A 2.9 kg walking robot is serviced on a stand with its feet in the air, and this part joins the stand's four posts to its four legs. Take the robot's centre line and a cross line near its middle as datum, with x toward the tail. The posts, 11 mm in diameter with an M4 thread below, stand on top at x -141, 99 mm either side, and at x 128, 80 mm either side. The legs, 17 mm in diameter with an M4 thread above, stand underneath at x -138 and 114, 122 mm either side.

The robot's feet swing down past the stand from 174 mm either side of the centre line, so stay inside 165 mm. Students drop the robot on, up to 142 N in all. Dry lab, 60 a year, and it should be cheap.

Each post stands close to a leg, at most 44 mm away, so the board hardly bends and cheap 4 mm MDF will do. A quarter of 142 N at 44 mm is 1,560 N mm. The rear posts have only 16 mm of board on their tail side, so count on a strip 50 mm wide: the stress is 1,560 / (50 x 4² / 6) = 12 MPa, roughly half of what thin MDF stands.

The laser cuts a 302 x 292 mm board with its holes, and white paint seals it. The sides end 146 mm from the centre line, 28 mm inside the swinging feet.

Screws come up from below into the posts through 4.5 mm holes. Those for the legs go in from above and are countersunk to 9 mm, so the top stays flush.

The rear posts are the tight spot. In a 292 mm square their rims would end 0.5 mm inside the edge, with 3.75 mm of board outside each hole. That would serve for a post that presses down, but not for one that is levered sideways, and students who set the robot down askew will lever them. The holes' centres would lie 6 mm from the edge, where thin MDF wants about three screw diameters, 12 mm. So the tail edge lies 10 mm further out, at x 144. That puts the centres 16 mm from the edge and leaves 13.75 mm of board outside each hole.

The part in build123d (millimetres):

```python
"""Stand board."""

from build123d import *

LEFT, RIGHT = -1, 1
SIDES = (LEFT, RIGHT)
M4_CLEAR = 4.5
STAND_SIDE, STAND_T, STAND_X, STAND_SINK_D = 292, 4, -12, 9
STAND_TAIL = 10  # added at the tail edge, for rear posts that are levered sideways
STAND_LEGS = [(STAND_X + x * 126, y * 122) for x in (-1, 1) for y in SIDES]
POSTS = [(x, side * y) for x, y in ((-141, 99), (128, 80)) for side in SIDES]


def holes(centres, d):
    with BuildSketch() as pattern:
        with Locations(*centres):
            Circle(d / 2)
    return pattern.sketch


with BuildPart() as board:
    with BuildSketch():
        with Locations((STAND_X + STAND_TAIL / 2, 0)):
            RectangleRounded(STAND_SIDE + STAND_TAIL, STAND_SIDE, 1)
        add(holes(POSTS, M4_CLEAR), mode=Mode.SUBTRACT)
    extrude(amount=-STAND_T)
    with Locations(*STAND_LEGS):
        CounterSinkHole(M4_CLEAR / 2, STAND_SINK_D / 2, counter_sink_angle=90)  # ISO 10642 M4

result = board.part
```
